Needed: the hinge pin for a drone's folding boom, 900 a year. It goes through a fork 28 mm wide over its outer faces, with a 12 mm slot in the middle that holds a knuckle 11.7 mm wide. All holes are 6 mm, in anodised aluminium. At full rotor thrust the knuckle pushes across the pin with about 3 kN; the fork holds it on both sides. The boom is folded by hand, a few times a day at most, in rain and dust. The pin must go in from one side and be held by a DIN 6799 size 5 clip, 0.7 mm thick, so that a depot can change a boom without a press.

The pin works in double shear. At 5.96 mm diameter its two sections have 56 mm² together, so 3 kN makes 54 MPa of shear. Bending governs: with the load spread evenly over the knuckle and the fork's two 8 mm cheeks, each half of it, 1.5 kN, has a lever of 7.1 mm. That is 10.6 N m, or about 510 MPa at the pin's surface. Stainless 420 bar, bought hardened and tempered, yields at about 600 MPa, 1.2 times as much, so the pin holds, but a softer steel would not do. It also resists rust after passivating, with no coating to wear off in the hole.

Everything is round about one axis, so it is turned in one go. The 0.04 mm of play in a 6 mm hole lets it slide in by hand. A head 9 mm across and 2 mm thick stops it on one side.

The clip's groove begins 28.2 mm under the head, 0.2 past the fork, so the clip goes on without force. The groove is 5 mm in diameter and 0.8 wide for the 0.7 mm clip. Beyond it, 1.5 mm of full diameter backs the clip, and a 0.5 mm chamfer leads the pin in.

The part in build123d (millimetres):

```python
"""Fold pin."""

from build123d import *

FOLD_PIN_D = 6
FORK_HALF = 14
FOLD_HEAD_D, FOLD_CLIP_Z, CLIP_GROOVE_D, CLIP_GROOVE_W = 9, 2 * FORK_HALF + 0.2, 5, 0.8  # groove for DIN 6799 size 5


def turned(profile):
    """A solid of revolution about z from its (radius, z) corners."""
    with BuildPart() as part:
        with BuildSketch(Plane.XZ):
            Polygon(*profile, align=None)
        revolve(axis=Axis.Z)
    return part.part


r, head, neck, past, end = FOLD_PIN_D / 2 - 0.02, FOLD_HEAD_D / 2, CLIP_GROOVE_D / 2, FOLD_CLIP_Z + CLIP_GROOVE_W, FOLD_CLIP_Z + 2.8

result = turned([(0, -2), (head - 0.3, -2), (head, -1.7), (head, 0), (r, 0), (r, FOLD_CLIP_Z), (neck, FOLD_CLIP_Z), (neck, past), (r, past), (r, end - 0.5), (r - 0.5, end), (0, end)])
```
